A guide roller sits between a fixed and a moving mast rail. This cap retains the roller and is the sideways guide for the moving rail. Distances are from the fixed rail's inner face.

- The moving rail's flat steel face is at 31 mm, but welding may shift it 2 mm either way. Wanted play: 0.5 mm.
- The roller's inner ring is 25 mm wide, with a 25 mm bore and 38 mm outside. Shims of 0.5 mm go between it and the fixed rail; at least one is always fitted.
- The roller's pin ends at 25 mm. Its end has a recess 12 mm in diameter and 14 mm deep.
- An M6 screw comes through the pin from behind and stops 1 mm inside its end.
- Side thrust reaches 3.7 kN while the rail slides at up to 82 mm/s, greased.
- 600 a year are needed.

Sliding on steel under 3.7 kN calls for a bearing metal, so the cap is turned from phosphor bronze bar. Its disc is 38 mm across, the same as the roller's inner ring, so it clamps that ring and leaves the outer one free. The rubbing face is about 36 mm inside its chamfer. That gives some 990 mm² and under 4 MPa.

The disc is 3 mm thick. With five shims the stack is 2.5 + 25 + 3 = 30.5 mm, which leaves the 0.5 mm of play. One to nine shims cover the 2 mm either way.

A spigot, 11.9 mm in diameter and 14 mm long, centres the cap in the pin's recess and holds the M6 thread. It still enters by 9.5 mm with nine shims. The screw pulls from behind, so no head stands on the sliding face.

The model, in CadQuery:

```python
"""Top cap. z = 0 is the disc's back, which bears on the roller's inner ring, 27.5 from the fixed rail's inner face with five shims; +z points to the moving rail."""

import cadquery as cq

RAIL_T = 14
OUTER_Y = 215
INNER_Y = 170
TOP_ROLLER = (25, 52, 25)
TOP_SHIM_T = 0.5
TOP_SHIMS = 5
SIDE_PLAY = 0.5
GUIDE_REACH = OUTER_Y - RAIL_T - INNER_Y - SIDE_PLAY
CAP_T = GUIDE_REACH - TOP_SHIMS * TOP_SHIM_T - TOP_ROLLER[2]

CAP_D = 38
TOP_CAP_SPIGOT = (12, 14)

d, long = TOP_CAP_SPIGOT

disc = cq.Workplane("XY").circle(CAP_D / 2).extrude(CAP_T).faces(">Z").edges().chamfer(1)
spigot = cq.Workplane("XY").circle((d - 0.1) / 2).extrude(-long).faces("<Z").edges().chamfer(0.5)

result = disc.union(spigot).faces(">Z").workplane(origin=(0, 0, 0)).hole(6)
```
